A sleeve with an M35 x 1.5 outside thread must stand upright in a 5 mm deck and be adjustable in height by turning. Design the flange that holds it. The deck has a 45 mm hole and three tapped M4 holes on a 62 mm circle about the same axis, the first at 90 degrees; a seal, 2.6 mm thick when squeezed, lies between. On top, the sleeve is locked by a 52 mm nut over a tab washer whose tabs reach out to 57 mm diameter. In use the sleeve pushes up with 400 N. Room is 85 mm across, and nothing may project below the deck. The place is wiped with detergent, and 400 are needed a year.

Height is set by thread, so the flange needs more thread than its plate alone gives. I add a 44 mm hub below a 7 mm plate, for 14 mm of M35 x 1.5, about nine turns, which also keeps the sleeve upright. The hub reaches 7 mm down, and seal and deck together are 7.6 mm, so it ends inside the hole.

The washer's tabs reach a radius of 28.5 mm, and a 7.6 mm button head on the screw circle would start at 27.2 mm. Raised heads would foul the tabs, so the three holes are countersunk to 9 mm and the heads lie flush. A 75 mm outside leaves 2 mm beyond the heads.

The 400 N is only 133 N for each screw. Stainless 303 turns well and stands the detergent. Outline, bore and thread are lathe work, and a jig places the screw holes.

The part in CadQuery (millimetres):

```python
"""Vacuum flange."""

from math import cos, radians, sin
import cadquery as cq

CLEAR = {3: 3.4, 4: 4.5, 5: 5.5, 6: 6.6, 8: 9, 10: 11, 12: 13.5, 16: 17}
LEAD_IN = 0.5


def polar(r, angle):
    return r * cos(radians(angle)), r * sin(radians(angle))


def bolt_circle(d, count, start=0):
    return [polar(d / 2, start + k * 360 / count) for k in range(count)]


SLEEVE_D = 35
UNIT_FLANGE_D = 75
UNIT_FLANGE_T = 7
UNIT_HUB_D = 44
UNIT_HUB_L = 7
UNIT_SCREWS = bolt_circle(62, 3, 90)
UNIT_SINK = 9


def section(outer, inner):
    """Half section of a round piece: its outside, then its inside, each as (diameter, z) upward."""
    return cq.Workplane("XZ").polyline([(d / 2, z) for d, z in outer + inner[::-1]]).close()


def rod(d, z0, z1, c=LEAD_IN):
    """An outside diameter with both edges broken."""
    return [(d - 2 * c, z0), (d, z0 + c), (d, z1 - c), (d - 2 * c, z1)]


def bore(d, z0, z1, c=LEAD_IN):
    """A bore with a lead-in at each end."""
    return [(d + 2 * c, z0), (d, z0 + c), (d, z1 - c), (d + 2 * c, z1)]


UNIT_FLANGE = ([(UNIT_HUB_D - 1, -UNIT_HUB_L), (UNIT_HUB_D, LEAD_IN - UNIT_HUB_L), (UNIT_HUB_D, 0), *rod(UNIT_FLANGE_D, 0, UNIT_FLANGE_T)],
               bore(SLEEVE_D, -UNIT_HUB_L, UNIT_FLANGE_T))

flange = (
    section(*UNIT_FLANGE)
    .revolve(360, (0, 0, 0), (0, 1, 0))
    .faces(">Z")
    .workplane(origin=(0, 0, 0))
    .pushPoints(UNIT_SCREWS)
    .cskHole(CLEAR[4], UNIT_SINK, 90)
)

result = flange
```
